The output of a worm gearbox is a hollow shaft that slides over the driven machine's shaft. Measure from the gear's middle plane.

- Machine shaft: 14 mm with a 5 mm key, running right through. Fitters push it on by hand.
- Gear rim: 28 mm bore, shrunk on, from −9 to +7 mm. It is driven by a parallel key 6 x 6 x 14 mm centred at −0.5 mm.
- Bearings: 25 mm bore, 9 mm wide, from 9 to 18 mm on both sides. The one on the minus side also holds the rim in place.
- Seals: 24 mm lips, from 19.5 to 24.5 mm on both sides.
- The ends must stand clear of the covers, which finish at 26.5 mm.
- Torque 24 Nm at 47 rpm, with 1,310 N across the shaft 20 mm beyond either end.
- 40,000 are needed each year.

Seals and bearings need a smooth, round seat, so this is steel C45, turned from bar and ground where they run. It is 55 mm long, which leaves each end 1 mm proud of its cover.

The bore fits the machine's shaft only on two lands 20.5 mm long. Between them it opens to 15 mm, which makes it easier to ream and to push on. The keyway is broached right through.

The rim's key seat is cut opposite that keyway. There it leaves 3 mm of metal; on the same side only 1.2 mm would remain. The key's 1,710 N presses on the seat's flank with 74 MPa.

A 30 mm collar from 7 to 9 mm stops the rim on one side and a bearing on the other. The rim's seat is 28.04 mm across for the shrink fit. It ends 0.3 mm short of the other bearing, so that bearing pushes on the rim and not on the hub.

CAD program (build123d, mm):

```python
"""Hub."""

from math import radians, tan
from build123d import *

OUT_BEARING = (25, 42, 9, 30.3)
OUT_SEAL = (24, 34, 5)
KEY_W = 6
KEY_L = 14
KEY_SEAT = 3.5
TIGHT = 0.01
RIM_TIGHT = 0.04
EDGE = 0.4
LEAD_IN = EDGE / tan(radians(30))
HUB_END = 27.5
HUB_SHOULDER = 9
BORE_D, BORE_KEY = 14, (5, 9.3)
LAND, BORE_RELIEF_D, BARREL_D, HUB_COLLAR_D, KEY_AT = 20.5, 15, 28, 30, -0.5
BARREL_END = HUB_SHOULDER - 0.3  # short of the rim's nose, so that the bearing holds the rim against the collar
RIM_BOSS_W = 14


def turned(*points):
    """A solid about Z from (radius, z) corners; a third number rounds that corner."""
    with BuildPart() as part:
        with BuildSketch(Plane.XZ) as section:
            with BuildLine():
                Polyline([p[:2] for p in points], close=True)
            make_face()
            for r, z, radius in (p for p in points if len(p) > 2):
                fillet(section.vertices().sort_by_distance((r, z))[0], radius)
        revolve(axis=Axis.Z)
    return part.part


def mirrored(half):
    return half + [(r, -z) for r, z in reversed(half)]


KEY_FLOOR = Plane((KEY_SEAT - BARREL_D / 2, 0, KEY_AT), x_dir=(0, 0, 1), z_dir=(-1, 0, 0))  # opposite the keyway of the bore


def hub_outline(stock=0):
    """From each end to the rim's shoulder; stock is left on the seal tracks, the journals and the rim's seat."""
    track, seat, step = OUT_SEAL[0] / 2 + stock, (OUT_BEARING[0] + TIGHT) / 2 + stock, HUB_SHOULDER + OUT_BEARING[2]
    barrel, collar, shoulder = (BARREL_D + RIM_TIGHT) / 2 + stock, HUB_COLLAR_D / 2, RIM_BOSS_W / 2
    end = [(OUT_SEAL[0] / 2 - EDGE, HUB_END), (track, HUB_END - LEAD_IN - stock), (track, step + 1 - stock), (seat, step - stock)]
    rim_seat = [(seat, -BARREL_END), (BARREL_D / 2 - EDGE, -BARREL_END), (barrel, LEAD_IN + stock - BARREL_END), (barrel, shoulder)]
    return end + [(seat, HUB_SHOULDER), (collar, HUB_SHOULDER), (collar, shoulder)], [(r, -z) for r, z in end] + rim_seat


bore = [(BORE_D / 2 + EDGE, HUB_END), (BORE_D / 2, HUB_END - EDGE), (BORE_D / 2, HUB_END - LAND), (BORE_RELIEF_D / 2, HUB_END - LAND)]
collar_end, rim_end = hub_outline()
with BuildPart() as part:
    add(turned(*collar_end, *rim_end[::-1], *mirrored(bore)[::-1]))
    with BuildSketch(KEY_FLOOR):
        SlotOverall(KEY_L, KEY_W)
    extrude(amount=KEY_W, mode=Mode.SUBTRACT)
    Box(BORE_KEY[1], BORE_KEY[0], 2 * HUB_END, align=(Align.MIN, Align.CENTER, Align.CENTER), mode=Mode.SUBTRACT)

result = part.part
```
